A two-blade folding propeller for a spraying drone turns anticlockwise, seen from above, and needs a blade that gives up to 44 N of lift at 5,500 rpm. The blade swings on an upright bronze bush, 8 mm outside and 6.5 mm long, 26 mm from the rotor's axis, between a flat washer and disc springs, and must fold past 90° both ways before its root meets stop corners 10.5 mm inboard of the pivot and 6.4 mm to each side; the next rotor's axis is 645 mm away. It meets spray, dust and sun, crews replace it in the field, and 6,000 are needed a year before spares.

A twisted, tapering shape at this number calls for moulding. I use PA6-GF30 and mould the bush in, since plain nylon would wear on the pivot.

The tip is 292 mm from the rotor's axis, so equal neighbours clear by 61 mm. The blade's angle falls from 21° at 94 mm radius to 8° at 256 mm, which follows a constant pitch of about 226 mm. The blade is widest at 94 mm radius, 46 mm seen from above, and narrows outward to save pull at the root.

The eye is 20 mm across and 6.5 mm thick. A blade of about 40 g, centred 0.13 m out, pulls 1.7 kN; on (20 − 8) × 6.5 = 78 mm² that is 22 MPa. The 17 mm neck meets the stop corners at about 105°.

The section's chord line stays inside it, so the mould can part along both edges. Bending just outboard of the neck at full lift remains to be tested.

The model, in CadQuery:

```python
"""Left blade. Turns anticlockwise, seen from above."""

import math
import cadquery as cq

PROP_R, BLADE_PIVOT, EYE_D, NECK_W, NECK_L, BLADE_T = 292, 26, 20, 17, 13, 6.5
EYE_BUSH = (8, 5)
BLADE_ROWS = [  # x from the pivot, leading edge, trailing edge, thickness, pitch angle
    (9, 7.6, -7.6, 5.8, 0), (20, 11, -10.5, 5.8, 7), (33, 17.5, -16.5, 5.1, 17), (48, 22, -21.5, 4.5, 22), (68, 23, -23, 4.3, 21), (95, 22.3, -22.3, 4, 17),
    (130, 20.5, -20.5, 3.6, 13), (168, 18, -18, 3.2, 10.5), (203, 15.3, -15.3, 2.9, 9), (230, 12.5, -13, 2.6, 8), (248, 9, -11, 2.3, 7), (259, 4, -9.3, 2, 7),
    (PROP_R - BLADE_PIVOT, -2.5, -7.5, 1.6, 7)]


def aerofoil(x, lead, trail, thick, pitch, hand):
    """A cambered section whose chord line stays inside it, so that the mould parts at both edges; the trailing edge is blunt"""
    points = []
    for k in range(16):
        turn = math.radians(270 + 22.5 * k)
        y = trail + (lead - trail) * (1 + math.cos(turn)) / 2
        rise = 0.7 * math.copysign(abs(round(math.sin(turn), 9)) ** 0.75, math.sin(turn)) * (0.68 + 0.16 * math.cos(turn)) + 0.18 * math.sin(turn) ** 2 * min(pitch / 7, 1)
        points.append(cq.Vector(x, hand * y, y * math.tan(math.radians(pitch)) + thick * rise))
    return cq.Wire.assembleEdges([cq.Edge.makeSpline(points, periodic=True, parameters=list(range(17)))])


hand = 1

blade = cq.Workplane(obj=cq.Solid.makeLoft([aerofoil(*row, hand) for row in BLADE_ROWS]))
eye = cq.Workplane("XY").circle(EYE_D / 2).extrude(BLADE_T / 2, both=True)
neck = cq.Workplane("XY").box(NECK_L, NECK_W, BLADE_T, centered=(False, True, True))
bore = cq.Workplane("XY").circle(EYE_BUSH[0] / 2).extrude(BLADE_T / 2, both=True)

result = blade.union(eye).union(neck).cut(bore)
```
